Behind a robot's elbow gearbox, a hollow forearm shaft runs out through an opening that this part closes, while it holds the shaft's rear bearing. Take the gear case's rear face as datum, inward positive. The case has a 168 mm bore there and eight M5 threads on a 181 mm circle. The bearing, 70 x 90 x 10 mm, lies from −6 to 4 mm, and its end play must be adjustable. A 70 x 85 x 8 mm shaft seal lies from −18 to −10 mm. A gear wheel turns from 20 mm inward. The bearing carries up to 4 kN across the axis, and the grease inside must be changed without opening the case. Sixty a year.

Everything here is round about one axis, so the lid is turned from 6061 bar. That puts bearing seat, seal seat and centring spigot in line in few set-ups. A casting would need the same turning afterwards.

A 167.9 mm spigot, 4 mm long, centres the lid in the case. The flange is 192 mm across and 8 mm thick, with eight 5.5 mm holes.

The bearing bore is 10.5 mm deep for a 10 mm bearing. The spare 0.5 mm takes a shim, picked at assembly, that sets the end play. An 81 mm shoulder behind it backs the shim at the outer ring only. The seal sits in its own 85 mm bore, pressed in from outside, so it can be changed with the lid in place.

The bearing lies mostly behind the case, so the lid rises in a cone from 166 to 150 mm to house it. Two M8 plugs on opposite sides let new grease in and old grease out.

CAD program (FreeCAD, mm):

```python
"""J4 lid. z points into the case, whose rear face lies on z = 52."""

import math
import FreeCAD as App
import Part
from FreeCAD import Vector

CLEAR = {2.5: 2.9, 3: 3.4, 4: 4.5, 5: 5.5, 6: 6.6, 8: 9, 10: 11, 12: 13.5, 16: 17.5}
LEAD_IN = 0.5
WIDE_PLAY = 0.1  # comes off the wide pilot of a housing, lid or tube
RING_FIT = 0.006  # interference at a bearing's ring: k5 on the shaft, M6 in the housing
SHIM = 0.5  # takes up the end play of a bearing pair or a pin; its thickness is picked at assembly
GREASE_PLUG = (8, 8)
GEAR_CASE_BACK = 52
J4_LID_D, J4_LID_BORE, J4_LID_PCD, J4_LID_BACK = 192, 168, 181, 34
J4_REAR = (70, 90, 10)
J4_REAR_AT = 46


def ring(centre, pcd, count, start=0):
    return [centre + Vector(*polar(pcd / 2, start + 360 * k / count)) for k in range(count)]


def polar(r, angle):
    return r * math.cos(math.radians(angle)), r * math.sin(math.radians(angle)), 0


def half(points):
    """The half section of a round piece about z, through (diameter, z) or (diameter, z, chamfer)."""
    corners, path = [Vector(p[0] / 2, 0, p[1]) for p in points], []
    for k, here in enumerate(corners):
        if len(points[k]) > 2:
            for other in (corners[k - 1], corners[(k + 1) % len(corners)]):
                path.append(here + (other - here).normalize() * points[k][2])
        else:
            path.append(here)
    return Part.Face(Part.makePolygon(path + path[:1]))


def drill(shape, places, d, length):
    """Round holes from each place, up z or, with a negative length, down."""
    return shape.cut([Part.makeCylinder(d / 2, abs(length), at, Vector(0, 0, length)) for at in places])


J4_LID_HOLES = ring(Vector(0, 0, GEAR_CASE_BACK), J4_LID_PCD, 8, 22.5)
J4_PLUGS = ring(Vector(0, 0, J4_LID_BACK), 124, 2)

lid = half([(85, J4_LID_BACK, LEAD_IN), (150, J4_LID_BACK), (166, GEAR_CASE_BACK - 8), (J4_LID_D, GEAR_CASE_BACK - 8, 1), (J4_LID_D, GEAR_CASE_BACK), (J4_LID_BORE - WIDE_PLAY, GEAR_CASE_BACK),
            (J4_LID_BORE - WIDE_PLAY, J4_REAR_AT + J4_REAR[2], LEAD_IN), (J4_REAR[1] - RING_FIT, J4_REAR_AT + J4_REAR[2], LEAD_IN), (J4_REAR[1] - RING_FIT, J4_REAR_AT - SHIM), (81, J4_REAR_AT - SHIM), (81, J4_LID_BACK + 8), (85, J4_LID_BACK + 8)])
lid = lid.revolve(Vector(0, 0, 0), Vector(0, 0, 1), 360)
lid = drill(lid, J4_LID_HOLES, CLEAR[5], -8)
lid = drill(lid, J4_PLUGS, GREASE_PLUG[0], 22)

result = lid
Part.show(result)
```
